At the motor end of a scroll pump's crankshaft one part has two jobs: it takes the motor's torque into the shaft, and it completes the balance. Distances are along the shaft from the motor's flange.

- Shaft: a ground seat 24.04 mm across, from 12.5 to 20.5 mm, hollow inside.
- Motor's hub: 58 mm across, its face at 11.5 mm. Three rubber bushes in it, evenly spaced on a 40 mm circle, take 5 mm steel pins that this part must hold.
- Torque: 250 W at 1,450 rpm, or 1.65 N·m.
- Balance: the orbiting parts' 3.8 kg·mm acts at 78 mm. Another weight, opposite the crank pin, acts at 57 mm. This part supplies the rest.
- Room: a pocket 95 mm across, with its floor and a shaft seal at 21.5 mm.
- Air at up to 95 °C.
- Yearly need: 500, without dedicated tools.

The part fills the seat's 8 mm length, so it acts at 16.5 mm. Moments about the other weight give what it must add: 3.8 x (78 - 57) / (57 - 16.5) = 2.0 kg·mm, on the crank pin's side.

A half disc of 41 mm radius round a hub of 27 mm radius gives 7.85e-6 x 8 x 2/3 x (41³ - 27³) = 2.06 kg·mm. It clears the pocket's wall by 6.5 mm, the floor by 1 mm and the motor's hub by 1 mm.

The drive pins set the hub's size. Their holes lie at 20 mm radius, with 5.5 mm of steel towards the bore and at least 4.5 mm outside. Each pin carries 1,650 / 20 / 3 = 28 N. 

The 24 mm bore is a 0.04 mm press fit, so no key has to cut into the hollow shaft. It is laser cut from S355 plate, then bored, reamed and nickel plated.

The part in FreeCAD (millimetres):

```python
"""Rear weight. z = 0 is its face towards the motor, 12.5 mm from the motor's flange; the crank pin's side is -X."""

import math

import FreeCAD as App
import Part
from FreeCAD import Vector

WELL = 50
PIN_CIRCLE = 40
PIN_D = 5
WEIGHTS = {"front": (47.5, 25, 12, 30, WELL + 1), "rear": (41, 27, 8, 24, 12.5)}  # radius, hub radius, thickness, bore, z
FILLET = 3


def around(d, count, start=0):
    angles = [math.radians(start + 360 / count * k) for k in range(count)]
    return [Vector(d / 2 * math.cos(a), d / 2 * math.sin(a), 0) for a in angles]


DRIVE_PINS = around(PIN_CIRCLE, 3, 60)
HALF_TURN = App.Rotation(Vector(0, 0, 1), 180)


def rod(d, z0, z1, place=Vector(0, 0, 0)):
    return Part.makeCylinder(d / 2, z1 - z0, place + Vector(0, 0, z0))


def arc(start, centre, end):
    """The short arc from start to end about centre."""
    middle = (start - centre) + (end - centre)
    middle.normalize()
    return Part.Arc(start, centre + middle * (start - centre).Length, end).toShape()


def balance_weight(radius, hub, thick, hole, _, pins=()):
    # fillet centres, tangent to the straight edge on x = 0 and to the circles
    y_rim = math.sqrt((radius - FILLET) ** 2 - FILLET ** 2)
    y_hub = math.sqrt((hub + FILLET) ** 2 - FILLET ** 2)

    def rim_end(side):
        return Vector(-FILLET, side * y_rim, 0) * (radius / (radius - FILLET))

    def hub_end(side):
        return Vector(FILLET, side * y_hub, 0) * (hub / (hub + FILLET))

    def flank(side):
        outer = Vector(0, side * y_rim, 0)
        inner = Vector(0, side * y_hub, 0)
        return [
            arc(rim_end(side), Vector(-FILLET, side * y_rim, 0), outer),
            Part.LineSegment(outer, inner).toShape(),
            arc(inner, Vector(FILLET, side * y_hub, 0), hub_end(side)),
        ]

    rim_arc = Part.Arc(rim_end(-1), Vector(-radius, 0, 0), rim_end(1)).toShape()
    hub_arc = Part.Arc(hub_end(1), Vector(hub, 0, 0), hub_end(-1)).toShape()
    outline = Part.Wire([rim_arc] + flank(1) + [hub_arc] + flank(-1)[::-1])

    weight = Part.Face(outline).extrude(Vector(0, 0, thick))
    weight = weight.cut(rod(hole, 0, thick))
    for place in pins:
        weight = weight.cut(rod(PIN_D, 0, thick, place))
    return weight


result = balance_weight(*WEIGHTS["rear"], [HALF_TURN.multVec(p) for p in DRIVE_PINS])
Part.show(result)
```
